The rear bench of an open passenger cart needs a cross beam that carries it over two lengthwise frame rails. Measured from the cart's middle plane and the road, the rails' outer faces are at 210 mm either side and their tops at 545 mm; the bench's two flat base plates lie with their undersides at 585 mm and reach from 345 to 613 mm out, and the beam may not reach further out than 550 mm. Three riders and the bench load each side with 1.14 kN at rest and three times that over a bump, outdoors, and 60 beams are needed a year.

The beam fills the 40 mm between rails and bench plates and overhangs each rail, so bending at the rail's outer face decides it.

I use 40 x 40 x 4 box tube in S355, sawn square and welded in place. It is 930 mm long, so each end reaches 465 mm and gives its plate 120 mm of support. In the worst case the whole side load sits at the very end: 3.42 kN x 255 mm = 872 N m. With a section modulus of about 5,600 mm³ that is 156 MPa, well under the yield of 355.

A closed tube also resists the twist when riders sit ahead of the beam. It needs no holes, because rails and plates are both welded to it. Powder coating with the frame protects its outside outdoors, but hardly reaches the bore, and open ends would let in wet that rusts it from within. So I close each end with a plastic plug for 40 x 40 tube with a 4 mm wall, pressed in after coating; with a 5 mm head it reaches 470 mm out, within the 550 allowed. The bench plates are welded along the beam's sides only, because a weld across its end would be in the way of the plug's head.

The part in FreeCAD (millimetres):

```python
"""Seat beam, drawn along z about its middle; in the cart z runs across, and the origin lies in the middle plane, 565 above the road."""

import FreeCAD as App
import Part
from FreeCAD import Vector

SEAT_BEAM = (40, 40, 4)


def oblong(x, y, radius, length, z=0):
    bar = Part.makeBox(x, y, length, Vector(-x / 2, -y / 2, z))
    corners = [e for e in bar.Edges if e.BoundBox.ZLength > length / 2]
    return bar.makeFillet(radius, corners)


def tube(section, length, z=0, radius=None):
    """Box tube along z."""
    w, h, wall = section
    radius = radius or 2 * wall
    outer = oblong(w, h, radius, length, z)
    inner = oblong(w - 2 * wall, h - 2 * wall, radius - wall, length + 200, z - 100)
    return outer.cut(inner)


def make_seat_beam():
    """After coating, a plastic plug closes each end; no weld crosses the end faces."""
    return tube(SEAT_BEAM, 930, z=-465)


result = make_seat_beam()
Part.show(result)
```
